The right wall of a bag-gathering conveyor stands on a deck and carries two 25 mm shafts, 740 mm apart and 442.5 mm up, in 95 mm square bearing housings with four M8 in 12 mm holes on 70 mm. Measured back from the front shaft and up from the deck, it also takes tie bars at (100 and 675; 260.5 ± 11), a bed at (220 and 520; 503.6), guard posts at (169 and 841; 463.5 and 510.5), a belt-tensioning block at (676.5; 460.5 ± 13), a silencer at (115; 380.5 ± 78), an air receiver at (260; 270.5 ± 78) and a pusher at (545 ± 68; 390.5 ± 28), whose rods of 20, 25 and 20 mm pass through at 50 mm pitch. The pusher thrusts square to the wall with up to 600 N; 30 walls a year are needed.

So many neighbours on one wall call for one accurate plate. Laser cutting places the outline and the shaft holes in a single set-up, and the threads are drilled and tapped afterwards. One bend makes the foot, so nothing is welded and the shaft holes stay where they were cut.

I use 7.94 mm S235, painted. It gives M8 and M6 screws about one diameter of thread, so the bearings, tensioning block, guard posts and air vessels screw straight in. Screws for ties, bed and pusher pass through plain holes.

The foot is 690 mm long and 65 mm deep, with three M8 screws. If this wall took the pusher's thrust alone, 600 N at 390 mm would give 234 N m; over 690 × 7.94² / 6 = 7,250 mm³ that is 32 MPa. The ties share it with the opposite wall.

The shaft holes are 50 mm, which lets the shafts shift for belt tension, and the bearing housings still cover them. Each pusher rod has 2 mm of room all round.

The model, in CadQuery:

```python
"""Right collator side. x runs back from midway between the shafts (the front one is at x = -370), y up from the deck, and z from the inner face toward the foot's side."""

import cadquery as cq

CLEAR = {3: 3.4, 4: 4.5, 5: 5.5, 6: 6.6, 8: 9, 10: 11, 16: 17.5}
HEAVY = 7.94
PLATE = 9.53
BEND_R = 10
FOOT, FOOT_HOLE = 65, 48  # the flange by which an upright stands on the deck


def both(size):
    return (-size, size)


FLOOR_Z = 330
DECK_TOP = FLOOR_Z + PLATE
COLLATOR_Y = 595
SHAFT_GAP = 740
SHAFT_Z = 782
SHAFT_V = SHAFT_Z - DECK_TOP
SIDE_FOOT, SIDE_REAR, SIDE_TOP, SIDE_NOSE = (-290, 400), 482, 900, 75
SIDE_FOOT_SCREWS = (-250, 55, 360)
PULLEY_D = 196.9
BEARING_BOLT = 35
SIDE_BORE = 50
BEARING_FLANGE = 95
JACK_W = 16
JACK_BOLT = 13
JACK_Z = 800
JACK_GAP = 8
BED_SCREWS = both(150)
BED_SCREW_Z = 27
WEAR_T = 10
WEAR_GAP = 0.3
TIE_Y = (325, 900)
TIE_Z = 600
TIE_SCREW = 11
GUARD_Y = (383, 1077)
GUARD_POST = 22.2
GUARD_POST_SIDE = (803, 850)
CAN_LUG = 78
SILENCER = (340, 720)
RECEIVER = (485, 610)
PUSHER_Y = 770
PUSHER_Z = 730
PUSHER_BOLTS, PUSHER_RODS = (68, 28), ((-50, 20), (0, 25), (50, 20))

SHAFT_Y = [COLLATOR_Y + y for y in both(SHAFT_GAP / 2)]
GUARD_POST_Y = (GUARD_Y[0] + GUARD_POST / 2, GUARD_Y[1] - GUARD_POST / 2)
BED_TOP = SHAFT_Z + PULLEY_D / 2 - WEAR_GAP - WEAR_T
JACKED_Y = SHAFT_Y[1] - BEARING_FLANGE / 2


def side_points(ys, zs):
    """Points on a collator side, from their y and z in the whole machine, where the front shaft is at y = 225 and the deck at z = 339.53."""
    return [(y - COLLATOR_Y, height - DECK_TOP) for y in ys for height in zs]


def square_about(y, z, half):
    return side_points((y - half, y + half), (z - half, z + half))


def can_screws(can):
    return side_points([can[0]], [can[1] + v for v in both(CAN_LUG)])


bed_screws = side_points([COLLATOR_Y + y for y in BED_SCREWS], [BED_TOP - BED_SCREW_Z])
tie_screws = side_points(TIE_Y, [TIE_Z + v for v in both(TIE_SCREW)])
jack_screws = side_points([JACKED_Y - JACK_GAP - JACK_W / 2], [JACK_Z + v for v in both(JACK_BOLT)])
pusher_screws = side_points([PUSHER_Y + u for u in both(PUSHER_BOLTS[0])], [PUSHER_Z + v for v in both(PUSHER_BOLTS[1])])

top, nose = SIDE_TOP - DECK_TOP, -SHAFT_GAP / 2 - SIDE_NOSE
# corners above the bend: x, y, radius
upper = [(SIDE_FOOT[1], 300, 40), (SIDE_REAR, SHAFT_V - SIDE_NOSE, 40), (SIDE_REAR, top, 6), (SIDE_FOOT[0] + 40, top, 30), (-SHAFT_GAP / 2 + 60, SHAFT_V + SIDE_NOSE, 30),
         (nose, SHAFT_V + SIDE_NOSE, 25), (nose, SHAFT_V - SIDE_NOSE, 25), (SIDE_FOOT[0], 280, 20)]
bend = HEAVY + BEND_R
k = 2 * HEAVY + BEND_R

wall = (
    cq.Workplane("XY")
    .polyline([(SIDE_FOOT[0], k), (SIDE_FOOT[1], k)] + [(u, v) for u, v, _ in upper])
    .close()
    .extrude(HEAVY)
)
for u, v, radius in upper:
    wall = wall.edges("|Z").edges(cq.selectors.NearestToPointSelector((u, v, HEAVY / 2))).fillet(radius)

wall_holes = [
    (SIDE_BORE, side_points(SHAFT_Y, [SHAFT_Z])),
    (8, [p for y in SHAFT_Y for p in square_about(y, SHAFT_Z, BEARING_BOLT)]),
    (CLEAR[6], tie_screws + pusher_screws),
    (CLEAR[5], bed_screws),
    (6, side_points(GUARD_POST_Y, GUARD_POST_SIDE) + jack_screws),
    (6, can_screws(SILENCER) + can_screws(RECEIVER)),
]
wall_holes += [(d + 4, side_points([PUSHER_Y + u], [PUSHER_Z])) for u, d in PUSHER_RODS]
for d, points in wall_holes:
    wall = wall.cut(cq.Workplane("XY").pushPoints(points).circle(d / 2).extrude(HEAVY))

foot = (
    cq.Workplane("YZ", origin=(SIDE_FOOT[0], 0, 0))
    .moveTo(k, 0)
    .lineTo(bend, 0)
    .tangentArcPoint((0, bend), relative=False)
    .lineTo(0, FOOT)
    .lineTo(HEAVY, FOOT)
    .lineTo(HEAVY, bend)
    .tangentArcPoint((bend, HEAVY), relative=False)
    .lineTo(k, HEAVY)
    .close()
    .extrude(SIDE_FOOT[1] - SIDE_FOOT[0])
)
foot = foot.cut(
    cq.Workplane("XZ")
    .pushPoints([(x, FOOT_HOLE) for x in SIDE_FOOT_SCREWS])
    .circle(CLEAR[8] / 2)
    .extrude(-HEAVY)
)

result = wall.union(foot)
```
